This is the bed of a swivelling machine vise. Datum: pivot centre on the underside; x towards the handle, z up.

- Base: flat face of 140 mm radius with a degree scale round its edge, pivot 29.95 across and 16 high. M20 bolts at y ±121 rise 46 mm and pull 37.5 kN each; washers are 37 across.
- Ways at z 106, 195 wide, 74 apart.
- Fixed jaw from x −190: keys 15.95 wide and 7 deep, centred at x −170, y 37 to 78 each side; M16x110 screws from below at x −146, y ±79.
- Sliding jaw: reaches x 298.
- Nut: 190 long, 100 wide, rear face travelling from x 20 to 250. Its shoulders press up under the ways at z 78 with 18 kN.
- Screw: axis z 66, journal 24.95, flange 44 across from x 251 to 259. It pushes a 42 mm thrust bearing rearwards at x 263 with 34 kN; a 45 mm collar bears at x 299.
- Table keys, for use without the base: 18 wide for T-slot 18, 24 long, let in 5 deep, each held by an M6 screw.
- Flood coolant and chips.
- 1,500 a year, kept light.

Ways, an undercut channel and a drip tray in one piece call for a cored sand casting. I use ductile iron, because the ways' lips and the rear wall are bent by the clamp.

The lips are 28 mm thick, and 25 mm over the cored cells. There, 9 kN at a 39 mm lever on a 114 x 25 mm section gives 30 MPa. The wall outside each cell is weaker, at 16 mm: the same 9 kN at a 47 mm lever gives 87 MPa in bending and 5 MPa in tension, 92 MPa together. Ductile iron yields at about 250 MPa or more. The rear wall is 49 mm thick; a recess 13 mm deep holds the bearing in grease and leaves 36 mm behind it. The ways are hardened and ground.

Three cells in each side wall save about 6 kg. Behind x 135 the channel has no floor, so chips fall out. The pivot's bore is blind, which keeps coolant from it.

The bolt slots are 24 mm wide and open at the sides, with washer seats on raised pads above the tray's floor. Notches beside the pads drain the tray. Two keyways below let the body be used without its base.

The part in CadQuery (millimetres):

```python
"""Body."""

import math

import cadquery as cq

DRAFT, TROUGH_DRAFT, CAST_R, RIM_R, STOCK = 1.5, 6, 3, 2.5, 3
COARSE = {6: 1, 8: 1.25, 12: 1.75, 16: 2, 20: 2.5}  # ISO 261 pitches
TAP_DRILL = {6: 5, 8: 6.8, 12: 10.2, 16: 14}
TOP_R = 140
TICK_L = {1: 4, 5: 6, 10: 8}  # heights of the ticks on the base's scale, at every 1st, 5th and 10th degree; the index line here takes the first
TICK_W, TICK_DEEP = 1, 0.3  # as wide as the finest cutter
BOLT_R = 121
PIVOT_D = 30
KEY_W = 18
KEY_IN = 5
KEY_SCREW = 6
KEY_THREAD = 13.5
FRONT, REAR, BED_W, RAIL_Z = -190, 300, 195, 106
TRAY_OUT, TRAY_W, TRAY_R, TRAY_H, TRAY_RIM, TRAY_DEEP = 30, 272, 16, 25, 10, 9
SKIRT_R = 143  # the tray swells round the pivot, under the bolt pads
PAD_ROOT, PAD_TIP, PAD_H = (58, 93.5), (26, 136), 28  # corners and height of a bolt pad
NOTCH_END = 64  # the rim's drain notches run from the pad to here, and rise at 45 degrees
APRON_FRONT, APRON_REAR = 112, 76
BOLT_SLOT_W, SEAT_D, SEAT_Z = 24, 38, 26
PIVOT_DEEP = 18  # blind, so that no coolant reaches the pivot
BODY_KEYWAY_FROM, BODY_KEY_AT = 70, 90  # off its base, the body takes the table keys in line with its bolt slots
GAP_W, GUIDE_DEEP, CHANNEL_W, LIP_UNDER, LIP_W, LIP_END = 74, 12, 116, 78, 100, 225
AXIS_Z, BOSS_R, VALLEY_Z, WALL_IN, WALL_OUT, SPOT_D = 66, 28, 73, 250, 299, 48
HOUSING_D, HOUSING_DEEP = 44.5, 13  # the thrust bearing lies in grease inside the boss, shut in by the screw's flange
WINDOW_FROM = 135
CELLS, CELL_AT, CELL_L, CELL_W, CELL_PITCH = 3, -65, 114, 164, 130  # cored cells in the side walls
INDEX_ANGLE, LAND_D, LAND_H = 80, 20, 12  # index line on the far side, on a land flush with the scale's edge
CORNER_R, SLOT_R = 11, 7  # milled inside corners
EDGE = 0.5
RIB_X = 20
RIB_W = 16
RIB_SLOT_DEEP, RIB_SLOT_Y = 8, 87
JAW_BOLT_X = 44
JAW_BOLT_Y = 79
JAW_BOLT_HOLE, JAW_BOLT_BORE, JAW_BOLT_SEAT = 17.5, 32, 23
JOURNAL_D = 25
TICK_R = TOP_R + TICK_W / 2 - TICK_DEEP
SIDES = (-1, 1)


def level(edge, z):
    """Whether an edge lies flat at height z."""
    return all(abs(p.z - z) < 0.01 for p in (edge.startPoint(), edge.Center(), edge.endPoint()))


def rounded(outline, r):
    """A sketch of a closed outline with all its corners rounded."""
    return cq.Sketch().face(outline.val()).vertices().fillet(r)


def block(x0, x1, width, z0, z1):
    """A box that is centred across the vise."""
    return cq.Workplane(origin=((x0 + x1) / 2, 0, z0)).box(x1 - x0, width, z1 - z0, centered=(True, True, False))


def tapped_hole(body, place, d, depth):
    """A blind thread with a chamfered mouth; the tap drill goes three pitches deeper."""
    return (
        body.copyWorkplane(place)
        .cskHole(d, d + 2 * EDGE, 90, depth)
        .copyWorkplane(place)
        .hole(TAP_DRILL[d], depth + 3 * COARSE[d])
    )


def keyways(body, start, end, key_at):
    """Two seats for the table keys, in line across an underside."""
    seats = (
        cq.Workplane()
        .pushPoints([(0, s * (start + end) / 2) for s in SIDES])
        .rect(KEY_W, end - start)
        .extrude(KEY_IN)
        .edges("|Z")
        .fillet(SLOT_R)
    )
    body = body.cut(seats)
    for s in SIDES:
        body = tapped_hole(body, cq.Workplane("YX", origin=(0, s * key_at, KEY_IN)), KEY_SCREW, KEY_THREAD)
    return body


def body_outside():
    """The body as its pattern shapes it: tray, coolant troughs and bed."""
    middle, length = (FRONT + REAR) / 2, REAR - FRONT
    floor = TRAY_H - TRAY_DEEP
    spread = 2 * (RAIL_Z - floor) * math.tan(math.radians(DRAFT))
    left, right, side = FRONT - TRAY_OUT, REAR + TRAY_OUT, TRAY_W / 2
    skirt_x = math.sqrt(SKIRT_R**2 - side**2)
    tray = (
        cq.Workplane()
        .moveTo(left, -side)
        .lineTo(-skirt_x, -side)
        .threePointArc((0, -SKIRT_R), (skirt_x, -side))
        .lineTo(right, -side)
        .lineTo(right, side)
        .lineTo(skirt_x, side)
        .threePointArc((0, SKIRT_R), (-skirt_x, side))
        .lineTo(left, side)
        .close()
    )
    part = (
        cq.Workplane(origin=(0, 0, -STOCK))
        .placeSketch(rounded(tray, TRAY_R))
        .extrude(STOCK + PAD_H, taper=DRAFT)
    )
    for x, s, apron in ((FRONT, -1, APRON_FRONT), (REAR, 1, APRON_REAR)):
        end = x + s * (TRAY_OUT - TRAY_RIM)
        half = [
            (s * PAD_ROOT[0], PAD_ROOT[1]),
            (s * PAD_TIP[0], PAD_TIP[1]),
            (s * PAD_TIP[0], SKIRT_R + TRAY_RIM),
            (s * NOTCH_END, SKIRT_R + TRAY_RIM),
            (s * NOTCH_END, side - TRAY_RIM),
            (end, side - TRAY_RIM),
            (end, apron / 2),
            (x - s * TRAY_OUT, apron / 2),
        ]
        plan = cq.Workplane().polyline(half + [(px, -py) for px, py in reversed(half)]).close()
        trough = (
            cq.Workplane(origin=(0, 0, floor))
            .placeSketch(rounded(plan, CAST_R + 2))
            .extrude(PAD_H + 1 - floor, taper=-TROUGH_DRAFT)
            .faces("<Z")
            .edges()
            .fillet(CAST_R + 1)
        )
        part = part.cut(trough)
    # The rim is lower than the pads, and slopes into the notches
    rim = (
        cq.Workplane("XZ")
        .polyline([(NOTCH_END, floor), (NOTCH_END + TRAY_DEEP, TRAY_H), (length, TRAY_H), (length, RAIL_Z), (NOTCH_END, RAIL_Z)])
        .close()
        .extrude(TRAY_W, both=True)
        .mirror("YZ", union=True)
    )
    part = part.cut(rim).edges().filter(lambda e: level(e, TRAY_H) or level(e, PAD_H)).fillet(RIM_R)
    bed = (
        cq.Workplane(origin=(middle, 0, floor - 1))
        .placeSketch(cq.Sketch().rect(length + spread, BED_W + spread).vertices().fillet(CAST_R + 2))
        .extrude(RAIL_Z + STOCK + 1 - floor, taper=DRAFT)
    )
    # The root of the bed, all round
    root = cq.selectors.BoxSelector(
        (FRONT - STOCK, -BED_W / 2 - STOCK, floor - EDGE),
        (REAR + STOCK, BED_W / 2 + STOCK, PAD_H + EDGE),
    )
    return part.union(bed).edges(root).fillet(CAST_R)


def body_channel(front=FRONT - STOCK, top=RAIL_Z + STOCK, bottom=-STOCK):
    """The room that the core keeps free: inverted-T channel, cells, window and the valley over the boss."""
    roof, gap, wall = LIP_UNDER + STOCK, GAP_W - 2 * STOCK, WALL_IN + STOCK
    channel = (
        block(front, wall, CHANNEL_W, TRAY_H, roof)
        .edges("|X")
        .fillet(CAST_R)
        .faces(">X")
        .edges()
        .fillet(RIM_R)
    )
    cells = (
        cq.Workplane(origin=(0, 0, TRAY_H))
        .pushPoints([(CELL_AT + i * CELL_PITCH, 0) for i in range(CELLS)])
        .box(CELL_L, CELL_W, roof - TRAY_H, centered=(True, True, False))
        .edges()
        .fillet(2 * CAST_R)
    )
    part = (
        channel.union(cells)
        .cut(block(front, LIP_END, LIP_W, LIP_UNDER - STOCK, roof))
        .edges()
        .filter(
            lambda e: level(e, roof)
            and abs(e.Center().y) <= LIP_W / 2 + EDGE
            and front + 1 < e.Center().x < LIP_END + EDGE
        )
        .fillet(CAST_R)
    )
    window = block(WINDOW_FROM, wall, CHANNEL_W, bottom, TRAY_H + CAST_R).edges("|Z").fillet(2 * CAST_R)
    end = REAR + 2 * STOCK
    valley = (
        block(wall, end, gap, VALLEY_Z, top)
        .cut(cq.Workplane("YZ", origin=(wall, 0, AXIS_Z)).circle(BOSS_R).extrude(end - wall))
        .edges("|X")
        .edges("<Z")
        .fillet(CAST_R)
    )
    boss = cq.Solid.makeCone(
        BOSS_R - EDGE, BOSS_R - EDGE - 2 * STOCK, 2 * STOCK, cq.Vector(wall, 0, AXIS_Z), cq.Vector(-1, 0, 0)
    )
    return part.union(block(front, wall, gap, TRAY_H, top)).union(window).union(valley).cut(boss)


part = (
    body_outside()
    .cut(body_channel())
    .intersect(block(FRONT - 2 * TRAY_OUT, REAR + 2 * TRAY_OUT, 3 * SKIRT_R, 0, RAIL_Z))
)

# Guide faces, the lips' undersides, and the boss with its bores
part = (
    part.cut(block(FRONT - STOCK, REAR + STOCK, GAP_W, RAIL_Z - GUIDE_DEEP, RAIL_Z))
    .cut(block(FRONT - STOCK, LIP_END, LIP_W, LIP_UNDER - STOCK, LIP_UNDER))
    .cut(
        block(FRONT - TRAY_OUT, WALL_IN, GAP_W, AXIS_Z - BOSS_R, RAIL_Z + STOCK)
        .edges("|Z")
        .fillet(CORNER_R)
    )
    .copyWorkplane(cq.Workplane("YZ", origin=(WALL_OUT + STOCK, 0, AXIS_Z)))
    .cboreHole(JOURNAL_D, SPOT_D, STOCK, WALL_OUT - WALL_IN + 2 * STOCK)
    .copyWorkplane(cq.Workplane("ZY", origin=(WALL_IN, 0, AXIS_Z)))
    .hole(HOUSING_D, HOUSING_DEEP)
)

# Seat of the fixed jaw
rib_slot = (
    block(FRONT + RIB_X - RIB_W / 2, FRONT + RIB_X + RIB_W / 2, 2 * RIB_SLOT_Y, RAIL_Z - RIB_SLOT_DEEP, RAIL_Z)
    .edges("|Z")
    .fillet(SLOT_R)
)
part = (
    part.cut(rib_slot)
    .copyWorkplane(cq.Workplane("YX"))
    .pushPoints([(s * JAW_BOLT_Y, FRONT + JAW_BOLT_X) for s in SIDES])
    .cboreHole(JAW_BOLT_HOLE, JAW_BOLT_BORE, JAW_BOLT_SEAT)
)

# Swivel: pivot bore, bolt slots, washer seats and index line
bolt_slots = (
    cq.Workplane()
    .pushPoints([(0, s * (BOLT_R + BOLT_SLOT_W)) for s in SIDES])
    .slot2D(3 * BOLT_SLOT_W, BOLT_SLOT_W, 90)
    .extrude(PAD_H)
)
washer_seats = (
    cq.Workplane(origin=(0, 0, SEAT_Z))
    .pushPoints([(0, s * BOLT_R) for s in SIDES])
    .circle(SEAT_D / 2)
    .extrude(STOCK)
)
land = cq.Workplane().polarArray(TOP_R + LAND_D / 2, INDEX_ANGLE, 360, 1).circle(LAND_D / 2).extrude(LAND_H)
tick = cq.Workplane().polarArray(TICK_R, INDEX_ANGLE, 360, 1).circle(TICK_W / 2).extrude(TICK_L[1])
part = (
    part.copyWorkplane(cq.Workplane("YX"))
    .cskHole(PIVOT_D, PIVOT_D + 2 * EDGE, 90, PIVOT_DEEP)
    .cut(bolt_slots)
    .cut(washer_seats)
    .cut(land)
    .cut(tick)
)
part = keyways(part, BODY_KEYWAY_FROM, BOLT_R, BODY_KEY_AT)

result = part
```
